A suspension crank turns on a fixed steel pivot, and something must keep it from sliding off. Take the pivot's end face as zero, measuring outward.

The pivot is 31.9 mm in diameter, with an M8 thread 13 mm deep in its end. The crank's bronze bush, 32 mm bore and 36 mm outside, ends 0.15 mm below zero. Round it lies an O-ring of 40 mm outside diameter, which must stay covered and pressed against the crank's face, 1.65 mm below zero.

A road wheel of 168 mm diameter turns close by. Its axis is 97 mm from the pivot's, and its inner face is at 5.65 mm, or 5 mm when wheel and crank both float inward. The crank can push outward with 1.3 kN as the robot turns on the spot. Mud, water and grit are constant. 160 a year.

The wheel's edge passes 13 mm from the pivot's axis, so a plain disc thick enough for a countersunk screw would almost touch it. The cap is therefore stepped.

- The rim is 41 mm across and 2.5 mm high. It covers bush and O-ring, and passes 2.5 mm behind the wheel at its closest.
- A 32 mm step, 3.5 mm high, stiffens the rim over the pivot's end. Its edge, 16 mm from the axis, also reaches behind the wheel and has the least room there, 1.5 mm.
- The centre is 22 mm across and 6 mm high, and stays 2 mm clear of the wheel's edge. It takes the full 4.5 mm countersink of one M8 screw, so no head stands proud.

At 1.3 kN the rim shears with 1,300 / (π × 32 × 2.5) = 5 MPa. Bending weighs more: the bush presses on a circle of about 34 mm, 6 mm outside the centre's foot, and bends the step there with 1,300 × 6 / (π × 22 × 3.5² / 6) = 55 MPa, well under the 190 MPa at which 303 may yield. Stainless 303 turns easily and needs no coating where grit would wear one off. The cap is turned and parted from bar, then drilled and countersunk.

The part in CadQuery (millimetres):

```python
"""Pivot cap. Its low rim passes behind the wheel."""

import cadquery as cq

CLEAR = {3: 3.4, 4: 4.5, 5: 5.5, 6: 6.6, 8: 9, 10: 11}
LEAD_IN = 0.5  # chamfer on the outer edges of rim and centre
PIVOT_CAP = [(41, 2.5), (32, 3.5), (22, 6)]

(rim, low), (step_d, middle), (d, t) = PIVOT_CAP
cap = (
    cq.Workplane("XY")
    .circle(rim / 2)
    .extrude(low)
    .faces(">Z")
    .edges()
    .chamfer(LEAD_IN)
    .faces(">Z")
    .workplane()
    .circle(step_d / 2)
    .extrude(middle - low)
    .faces(">Z")
    .workplane()
    .circle(d / 2)
    .extrude(t - middle)
    .faces(">Z")
    .edges()
    .chamfer(LEAD_IN)
    .faces(">Z")
    .workplane()
    .cskHole(CLEAR[8], 2.24 * 8, 90)
)

result = cap
```
